This is the top deck inside a hot-melt unit, from which the whole hot assembly hangs. Datum: the unit's middle, x to the right, y to the rear.

It rests on four posts with M6 threads at (±208.2, ±92.5). A square tank with a 160 mm mouth is centred at x = −104. Its four M6 hanging points lie at x = −154 and −54, y = ±100, below a 6 mm insulating frame. Tank, pump, motor and melt weigh 25 kg together, with their centre of gravity near x = −30.

Pellets are poured in from above. Warm air from the motor must escape upward around x = 110. The plastic shell round it is 244 mm deep inside, 430 mm wide at y = ±105 and 441 mm at the middle, with 17 mm corner radii. 120 a year.

The plate is two strips, front and rear, joined at both ends and by a web between the openings. Each strip carries half of 25 kg. The far post takes 52 N, and 262 mm away, at the hanging hole, the moment is 13.8 N·m. The strip there is 44.5 mm wide less a 6.6 mm hole. At 5 mm thick that is 158 mm³ and 87 MPa, comfortable for 304.

Stainless also suits a surface that meets hot melt and scrapers, and it needs no coating.

The tank opening is 154 mm square, 3 mm inside the mouth on every side, so pellets can't fall behind the rim. A second opening, 150 x 140 mm at x = 110.5, lets the motor's air out. The web between them is 62.5 mm wide.

The outline bulges toward the middle like the shell, with 17 mm corners, so only a narrow gap is left. Eight 6.6 mm holes complete it, all in one laser cut.

The model, in OpenSCAD:

```openscad
// Melter top.

$fn = 96;

SIDES = [-1, 1];
CLEAR_6 = 6.6;
eps = 0.01;

SHELL = [436, 250];
SHELL_R = 20;
SHELL_WALL = 3;
SHELL_DRAFT = 3;
MELTER_POST = [15, 30];
POST_Y = 85;
POST_HOLE = 7;
TOP_T = 5;
LID = [219, 252, 10];
LID_GAP = 2;
LID_X = (LID[0] + LID_GAP) / 2;
TANK_X = -104;
TANK_MOUTH = 160;
TABS = [100, 200];

// The four corners of a pattern about the origin.
module grid(dx, dy) {
    for (a = SIDES, b = SIDES)
        translate([a * dx / 2, b * dy / 2])
            children();
}

module rounded(w, h, r) {
    offset(r = r)
        square([w - 2 * r, h - 2 * r], center = true);
}

// A place on the shell's drafted side, beside a post, with x square to that side.
// side: left or right; half: front or rear.
module flank(side, half, out = 0) {
    translate([side * (SHELL[0] / 2 - SHELL_R), half * (SHELL[1] / 2 - SHELL_R)])
        rotate(side * half * SHELL_DRAFT)
            translate([side * (SHELL_R + out), half * (POST_Y + SHELL_R - SHELL[1] / 2)])
                children();
}

module plate() {
    x = SHELL[0] / 2 - SHELL_WALL - 1;
    y = SHELL[1] / 2 - SHELL_WALL - 0.5;
    r = SHELL_R - SHELL_WALL;
    middle = x + y * tan(SHELL_DRAFT) - 1;

    // Only the four outer corners are round; the middle of each side stays sharp.
    hull() {
        offset(r = r)
            offset(delta = -r)
                polygon([[-x, -y], [x, -y], [middle, 0], [x, y], [-x, y], [-middle, 0]]);
        polygon([[-middle, 0], [0, -1], [middle, 0], [0, 1]]);
    }
}

module hole() {
    translate([0, 0, -eps])
        cylinder(d = CLEAR_6, h = TOP_T + 2 * eps);
}

module melter_top() {
    difference() {
        linear_extrude(TOP_T)
            plate();

        translate([TANK_X, 0, -eps])
            linear_extrude(TOP_T + 2 * eps)
                rounded(TANK_MOUTH - 6, TANK_MOUTH - 6, 15);

        // over the motor
        translate([LID_X, 0, -eps])
            linear_extrude(TOP_T + 2 * eps)
                rounded(150, 140, 15);

        for (side = SIDES, half = SIDES)
            flank(side, half, -SHELL_WALL - MELTER_POST[0] / 2)
                translate([0, half * POST_HOLE])
                    hole();

        translate([TANK_X, 0])
            grid(TABS[0], TABS[1])
                hole();
    }
}

melter_top();
```
